Design the piece that drives a robot's wheel and lets the user take the wheel off by hand. We build 120 a year. Measure z outboard from the face of the bearing bell, which turns with your part.

- **Bell:** 51 mm diameter with a 35.6 mm hole. Four M3 threads lie on a 41.5 mm circle, 52° either side of the x axis at both ends.
- **Motor sleeve:** does not turn. Its 31 mm nose stands out to z = 5.5.
- **Drive:** a 15 mm hexagon hub from z = 6 to 12.5, on a 6 mm shaft that ends at 16.5. The shaft must carry torque only.
- **Wheel:** a 25.4 mm square socket, widened to 37.4 mm along x up to z = 8.7. Openings 18.8 mm wide reach 18.7 mm from the axis along y. The outer face is at z = 16.5.

Torque is 0.6 N m running and 1.5 N m at the limit. The void is dusty, and the user has no tools.

One piece must take torque from a hexagon, step over a nose that stands still, and latch the wheel. Printing it in PA12 powder gives the inside hexagon without broaching and levers that can bend.

A 3 mm flange sits on the bell. A 35.2 mm pilot centres it, and four countersunk M3 hold it. A 32.4 mm cavity clears the nose, and a 37 × 25 mm bridge spans it and carries the 25 mm square post. The hexagon is 15.4 mm across flats and 1 mm deeper than the hub needs, so the hub floats and the shaft sees no wheel load.

Two levers, 18 mm wide, stand beside the post. They taper from 1.9 to 1.2 mm to spread the bending. Their hooks overlap the wheel's face by 0.8 mm a side, and the tips stand 5 mm proud for the fingers. A stop on the post halts each lever after 1.1 mm, enough to free the hook without overbending it.

The model, in CadQuery:

```python
"""Wheel holder. Square post with two ribbed catch levers. The hub drives the post, which bridges the sleeve's nose to a flange on the bell; z from the bell's face."""

import math
import cadquery as cq

TYRE_W = 48
TYRE_Y = 79
PLAY = 0.2
CLEAR = {2: 2.4, 2.5: 2.9, 3: 3.4, 4: 4.5, 5: 5.3}
SINK_D = 6.8  # countersink for ISO 10642 M3
MOTOR_Y = 116
SHAFT_D = 6
SLEEVE_END = 3
HUB_AF = 15
HUB_L = 6.5
HUB_GAP = 0.5
HUB_FLOAT = 1
HUB_Y = MOTOR_Y + SLEEVE_END + HUB_GAP
BELL_D = 51
BELL_HOLE_D = 35.6
BELL_FACE_Y = 113.5
HOLDER_PCD, HOLDER_ANGLE, HOLDER_PILOT_L, NOSE_ROOM_D, NOSE_ROOM_Y = 41.5, 52, 2.5, 32.4, 120
DISC_T = 3
WHEEL_FACE_Y = TYRE_Y + TYRE_W + DISC_T
POST_W, LEVER_W, LEVER_END_T, LEVER_R, LEVER_TIP, BARB = 25, 18, 1.2, 18.5, 5, 0.8
LEVER_T, HOOK_PLAY, LEVER_STROKE, LEAD_IN = 1.9, 0.4, 1.1, 2
HOLDER_FACE_Y, BRIDGE_Y, BRIDGE_L, BRIDGE_R = 116.5, 122, 37, 4


def polar(d, angle):
    """The point at that angle on a circle of diameter d."""
    return d / 2 * math.cos(math.radians(angle)), d / 2 * math.sin(math.radians(angle))


HOLDER_SCREWS = [polar(HOLDER_PCD, half + side * HOLDER_ANGLE) for half in (0, 180) for side in (-1, 1)]

face, room, bridge, end = (y - BELL_FACE_Y for y in (HOLDER_FACE_Y, NOSE_ROOM_Y, BRIDGE_Y, WHEEL_FACE_Y))
root, back, hook, tip = LEVER_R - LEVER_T, LEVER_R - LEVER_END_T, LEVER_R + PLAY + BARB, end + LEVER_TIP

flange = cq.Workplane("XY").circle(BELL_D / 2).extrude(face).faces(">Z").edges().chamfer(0.8)
pilot = cq.Workplane("XY").circle(BELL_HOLE_D / 2 - PLAY).extrude(-HOLDER_PILOT_L).faces("<Z").edges().chamfer(0.4)
on_face = cq.Workplane("XY", origin=(0, 0, face))
foot = on_face.rect(BRIDGE_L, POST_W).extrude(bridge - face).edges("|Z").fillet(BRIDGE_R)
post = (
    on_face.rect(POST_W, POST_W).extrude(end - face)
    .edges("|Z").fillet(1.5)
    .faces(">Z").edges().chamfer(0.6)
)

# the levers taper, so that they bend evenly
lever = (
    cq.Workplane("YZ")
    .polyline([(root, face), (LEVER_R + 0.6, face), (LEVER_R, face + 1), (LEVER_R, end + HOOK_PLAY), (hook, end + HOOK_PLAY), (hook, end + 1),
               (LEVER_R - 0.3, tip), (back, tip), (back, end), (root, face + 1)])
    .close()
    .extrude(LEVER_W / 2, both=True)
)
ribs = (  # stiffening ribs across the tip
    cq.Workplane("YZ")
    .pushPoints([(back + 0.1, end + z) for z in (2, 4)])
    .circle(0.6)
    .extrude(LEVER_W / 2, both=True)
)
arch = (
    on_face.box(LEVER_W, 2 * POST_W, tip - face, centered=(True, True, False))
    .edges("|Y and >Z").fillet(1.5 * LEAD_IN)
)
lever = lever.union(ribs).intersect(arch)

# stops the pinched levers before they are overbent
stop = cq.Workplane("XY", origin=(0, 0, end - 0.6)).rect(LEVER_W / 3, 2 * (back - LEVER_STROKE)).extrude(-2)

# room for the sleeve's nose, and the hexagon's lead-in
nose_room = (
    cq.Workplane("XZ")
    .polyline([(0, -HOLDER_PILOT_L), (NOSE_ROOM_D / 2, -HOLDER_PILOT_L), (NOSE_ROOM_D / 2, room),
               (HUB_AF / 2 + 1, room), (HUB_AF / 2, room + 1), (0, room + 1)])
    .close()
    .revolve(360, (0, 0, 0), (0, 1, 0))
)
hexagon_d = (HUB_AF + 2 * PLAY) / math.cos(math.radians(30))  # over corners
hexagon = (
    cq.Workplane("XY", origin=(0, 0, room))
    .polyline([polar(hexagon_d, angle) for angle in range(30, 390, 60)])
    .close()
    .extrude(HUB_Y + HUB_L + HUB_FLOAT - NOSE_ROOM_Y)
)
shaft = cq.Workplane("XY").circle(SHAFT_D / 2 + 2 * PLAY).extrude(end + 1)  # the shaft's end lies flush in the post

holder = (
    flange.union(pilot).union(foot).union(post)
    .union(lever).union(lever.mirror("XZ"))
    .union(stop)
    .cut(nose_room).cut(hexagon).cut(shaft)
    .copyWorkplane(on_face)
    .pushPoints(HOLDER_SCREWS)
    .cskHole(CLEAR[3], SINK_D, 90)
)

result = holder
```
